- A finger knob that sets one end of the swing on a therapy drive. Two are used, one for each end, on opposite sides of the same scale.
- All radii are from the drive's swing axis.
- It runs round the housing's nose in a channel 8 mm high with its floor at radius 36.3 mm. A slot 3 mm high goes through the middle of the floor.
- Behind the slot, a carrier has a round-ended pocket, 9.6 x 2.6 mm, from radius 34 mm in to 30.4 mm, where it is open. An M2 set screw at radius 31.5 mm clamps whatever is in it.
- The setting is read 7.5° to one side of the pocket's middle, toward zero, against a scale beside the channel.
- Moving it takes an estimated 17 N along the channel.
- A sprung ball presses the carrier with 10 N toward the side of the channel away from the scale. The slot's edge is to take this load.
- Fingers may be damp with disinfectant. 800 a year.

Knob and tongue are one piece, milled from 6061 bar and anodised, so the only joint is the clamped one.

The tongue is 9.5 x 2.5 mm, a slip fit in the pocket, and passes the slot with 0.25 mm above and below. At 5.8 mm long it reaches radius 30.6 mm, past the set screw's axis. A 0.3 mm chamfer leads it in.

The knob is 15 mm long and 7 mm high, which leaves 0.5 mm on each side of the channel. That is 0.25 mm more than the tongue has in the slot, so the tongue touches first, and the slot's edge takes the 10 N. A knob 7.6 mm high would have only 0.2 mm, 0.05 mm less than the tongue, and would rub on the channel's side instead. At 7.4 mm the tongue would be ahead by just 0.05 mm, and a tolerance of ±0.1 mm on the heights of knob and channel can take 0.1 mm from each side.

The knob's back is to clear the floor by 0.1 mm. The pocket is open at its inner end, 0.2 mm beyond the tongue's, so nothing else sets this gap: a 0.1 mm shim lies under the knob until the set screw is tight. A crossed knurl, 0.3 mm deep at 2 mm pitch, gives damp fingers a hold for the 17 N.

The index line stands 5.1 mm from the middle, which is 7.5° at the knob's face. It runs over the full height, so the same piece, turned half round, serves the other end of the range.

The part in build123d (millimetres):

```python
"""Range slider.

The origin is the middle of the knob's back, 36.4 mm from the swing axis. z points away from that axis, and x runs
along the channel, with the index line on the -x side.
"""

from math import hypot, radians, tan
from build123d import *

LEAD_IN = 0.3
SLIDER_LAG = 7.5
KNOB_L, KNOB_H, KNOB_T, KNOB_R, KNURL_PITCH, KNURL_DEPTH = 15, 7, 2.5, 36.4, 2, 0.3  # KNOB_H: the tongue meets the slot's edge before the knob meets the channel's side
TONGUE_W = 9.5
TONGUE_T = 2.5
TONGUE_L = 5.8


def knob_grooves():
    """The index line, and the crossed knurl beyond it, as pairs of end points."""
    index, h = -(KNOB_R + KNOB_T) * tan(radians(SLIDER_LAG)), KNOB_H / 2
    lines, start, end = [((index, -h - 1), (index, h + 1))], index + 1.4, KNOB_L / 2 + 1
    for k in range(-1, 8):
        for way in (1, -1):
            middle = start + (k - 0.5) * KNURL_PITCH
            a, b = max(middle - h - 1, start), min(middle + h + 1, end)
            lines.append(((a, way * (a - middle)), (b, way * (b - middle))))
    return lines


with BuildPart() as knob:
    with BuildSketch():
        RectangleRounded(KNOB_L, KNOB_H, 0.6)
    extrude(amount=KNOB_T)
    for a, b in knob_grooves():
        with BuildSketch(Plane((*a, KNOB_T), x_dir=(0, 0, -1), z_dir=(b[0] - a[0], b[1] - a[1], 0))):
            Polygon((KNURL_DEPTH, 0), (-0.1, KNURL_DEPTH + 0.1), (-0.1, -KNURL_DEPTH - 0.1), align=None)
        extrude(amount=hypot(b[0] - a[0], b[1] - a[1]), mode=Mode.SUBTRACT)
    with BuildSketch():
        SlotOverall(TONGUE_W, TONGUE_T)
    extrude(amount=-TONGUE_L)
    chamfer(knob.edges().group_by(Axis.Z)[0], LEAD_IN)

result = knob.part
```
